A drawer full of electronics slides in and out of a steel base box through a hatch in the back wall. Design the piece that carries and guides it on each side.

The drawer is a sheet channel 324 mm wide and 566 mm long, 18 kg loaded, and travels 470 mm. The panel on its outer end hangs 7 mm above the ground that the box stands on. Inside the box, a cable shelf hangs 4 mm above the drawer's lid. The hatch's lower edge is 1 mm above the box floor, and the drawer must pass a few millimetres over it. Front and back walls are 604 mm apart inside. Posts stand from 173 mm outward of the centre line. At the front, 248 mm from the box's middle and 145 mm to each side, an M5 shoulder screw must hold the drawer's nose down; the floor has a clearance hole below it. Fitters push the drawer in without seeing its front end. 120 pieces a year.

An angle does both jobs: its flat leg carries the drawer and its upright leg guides it. I use S235 angle 40 × 25 × 5, sawn to length and welded to the floor. EN 10056 has 40 × 25 only 4 mm thick, so both legs are sawn down from 50 × 30 × 5.

The 5 mm leg lifts the drawer 4 mm over the hatch's edge. The upright stands 0.5 mm off the drawer's side, which puts the heel at 162 + 0.5 + 5 = 167.5 mm from the middle, 5.5 mm inside the posts. The flat leg then reaches 34.5 mm under the drawer. The two angles carry the drawer alone for about the first 240 mm of its travel. Beyond that its middle is past their level tops and it tips, at first only until its lid meets the cable shelf. From about 320 mm on, its panel rests on the ground, 7 mm lower.

The length is 596 mm at the heel, 4 mm short of each wall. Both ends are sawn at 45°, so the upright's end slopes and leads the drawer in when nobody can see it. That works sideways only. A blunt end on the flat leg would stand 4 mm above the hatch's edge and stop a drawer that slides in over it. Before the angle is welded in, the top of the flat leg is therefore ground to a ramp along both sawn ends, the full 5 mm deep and 10 mm long, measured along the angle. The ramp starts at the floor, 1 mm below the hatch's edge, and also lifts a nose that dips.

The shoulder screw's M5 thread sits 22.5 mm from the heel and 248 mm from the middle. I tap it at both ends, though only the front one is used. The same piece then turns round to serve on either side.

CAD program (OpenSCAD, mm):

```openscad
// Runner. Along z, with its heel on the axis and z = 0 at the box's middle; y is up, and x points in under the drawer. It is tapped at both ends, so that it serves on either side.

$fn = 96;
eps = 0.01;

TRAY_W = 324;
// angle, sawn down from 50 x 30 x 5; its mitred ends lead the tray in sideways
RUNNER_W = 40;
RUNNER_H = 25;
RUNNER_T = 5;
RUNNER_L = 596;
RUNNER_PLAY = 0.5;
RAMP_L = 10;  // along each sawn end the flat leg's top is ground down to the floor, to lift the tray's nose
RUNNER_X = TRAY_W / 2 + RUNNER_PLAY + RUNNER_T;
GUIDE_X = 145;
GUIDE_Y = 248;

// outline in x and z of a leg of width w, with 45 degree mitres at the ends of length l
function mitred(w, l) = [[0, -l / 2], [w, w - l / 2], [w, l / 2 - w], [0, l / 2]];

module flat_leg() {
    polyhedron(
        points = concat(
            [for (p = mitred(RUNNER_W, RUNNER_L)) [p[0], 0, p[1]]],
            [for (p = mitred(RUNNER_W, RUNNER_L - 2 * RAMP_L)) [p[0], RUNNER_T, p[1]]]
        ),
        faces = [
            [3, 2, 1, 0],  // floor
            [4, 5, 6, 7],  // top
            [0, 1, 5, 4],  // ramp
            [1, 2, 6, 5],
            [2, 3, 7, 6],  // ramp
            [3, 0, 4, 7]
        ]
    );
}

module upright_leg() {
    translate([0, RUNNER_H, 0])
        rotate([90, 0, 0])
            linear_extrude(RUNNER_H)
                polygon(mitred(RUNNER_T, RUNNER_L));
}

difference() {
    union() {
        flat_leg();
        upright_leg();
    }
    for (z = [-GUIDE_Y, GUIDE_Y])
        translate([RUNNER_X - GUIDE_X, RUNNER_T + eps, z])
            rotate([90, 0, 0])
                cylinder(r = 5 / 2, h = RUNNER_T + 2 * eps);  // M5
}
```
